Needed: 100,000 double gears a year for the last reduction but one in a toy car's drive. Datum: the gear's axis, z toward the wheel, zero at the motor's height.

- Turns on a fixed 2 mm steel pin at 356 rpm.
- Both mates turn about one axis, 11.25 mm away. All teeth are module 0.5, 20°.
- Input: 12-tooth pinion, shifted +0.45, tip radius 3.7, root 2.45, z 2.9 to 5.2. Ratio 12:33.
- Output: 36-tooth wheel, shifted -0.5, tip radius 9.4, root 8.25, z 5.3 to 7.3. Ratio 9:36.
- Axial stops at z 3.3 below and 7.6 above.
- If someone holds the car's wheel, the output mesh carries 7.8 N.

The held wheel decides this gear. Its 9-tooth pinion takes 7.8 N on the 2 mm of width it shares with its mate: 7.8 / (2 x 0.5 x 0.3) = 26 MPa, against about 60 MPa at yield for acetal.

That depends on full roots. I shift the pinion by +0.5 of the module, which avoids undercut and matches the mate's -0.5. The root radius is 1.75 mm, and the 2.1 mm bore leaves 0.7 mm of wall.

The 33-tooth wheel is 1.7 mm thick and ends at z 5.1, passing 0.2 mm below the output wheel. The pinion continues to z 7.5. The gear therefore has 0.1 mm of float at each end without washers.

Wheel and pinion are moulded in one piece, with a fixed angle between a tooth of one and a gap of the other. A small funnel at the bottom of the bore guides it onto the pin.

The part in CadQuery (millimetres):

```python
"""Second gear."""

from math import acos, cos, degrees, pi, radians, sin, tan
import cadquery as cq


class Gear:
    def __init__(self, teeth, shift, tip_r, root_r):
        self.teeth, self.shift, self.tip_r, self.root_r = teeth, shift, tip_r, root_r


PIN_RUN = 0.1
MODULE, PRESSURE_ANGLE, THINNING, ROOT_ROUND = 0.5, 20, 0.04, 0.15
SECOND_WHEEL = Gear(33, -0.45, 8.7, 7.45)
SECOND_PINION = Gear(9, 0.5, 2.9, 1.75)
PIN_D = 2
OUTER_THRUST = 7.6
END_FLOAT = 0.1
STACK_TOP = OUTER_THRUST - END_FLOAT
SECOND_BOTTOM, SECOND_TOP = 3.4, 5.1


def base_radius(gear):
    return MODULE * gear.teeth / 2 * cos(radians(PRESSURE_ANGLE))


def half_tooth(gear, r):
    """Half the angle, in radians, that an involute tooth fills at a radius."""
    angle, involute = radians(PRESSURE_ANGLE), lambda a: tan(a) - a
    thickness = MODULE * (pi / 2 + 2 * gear.shift * tan(angle)) - THINNING
    return thickness / (MODULE * gear.teeth) + involute(angle) - involute(acos(min(base_radius(gear) / r, 1)))


def spur(gear, z, tooth_at=0, gap_at=None):
    """An involute gear's outline with round roots at height z; a tooth, or else a gap, lies at the given angle."""
    step, toe_r = 360 / gear.teeth, gear.root_r + ROOT_ROUND
    phase, foot_r = tooth_at if gap_at is None else gap_at + step / 2, max(base_radius(gear), toe_r)
    mid_r = (2 * foot_r + gear.tip_r) / 3
    half = lambda r: degrees(half_tooth(gear, r))
    polar = lambda r, a: (r * cos(radians(a)), r * sin(radians(a)))
    outline = cq.Workplane("XY", origin=(0, 0, z)).moveTo(*polar(toe_r, phase - half(foot_r)))
    for k in range(gear.teeth):
        mid = phase + k * step
        if toe_r < foot_r:
            outline = outline.lineTo(*polar(foot_r, mid - half(foot_r)))
        outline = (
            outline.threePointArc(polar(mid_r, mid - half(mid_r)), polar(gear.tip_r, mid - half(gear.tip_r)))
            .lineTo(*polar(gear.tip_r, mid + half(gear.tip_r)))
            .threePointArc(polar(mid_r, mid + half(mid_r)), polar(foot_r, mid + half(foot_r)))
        )
        if toe_r < foot_r:
            outline = outline.lineTo(*polar(toe_r, mid + half(foot_r)))
        outline = outline.threePointArc(
            polar(gear.root_r, mid + step / 2), polar(toe_r, mid + step - half(foot_r))
        )
    return outline.close()


wheel = spur(SECOND_WHEEL, SECOND_BOTTOM, gap_at=180).extrude(SECOND_TOP - SECOND_BOTTOM)
pinion = spur(SECOND_PINION, SECOND_TOP, tooth_at=180).extrude(STACK_TOP - SECOND_TOP)

result = (
    wheel.union(pinion)
    .faces(">Z")
    .workplane(origin=(0, 0, 0))
    .hole(PIN_D + PIN_RUN)
    # The lead-in of the pin hole
    .faces("<Z")
    .edges(cq.selectors.NearestToPointSelector((0, 0, SECOND_BOTTOM)))
    .chamfer(0.3)
)
```
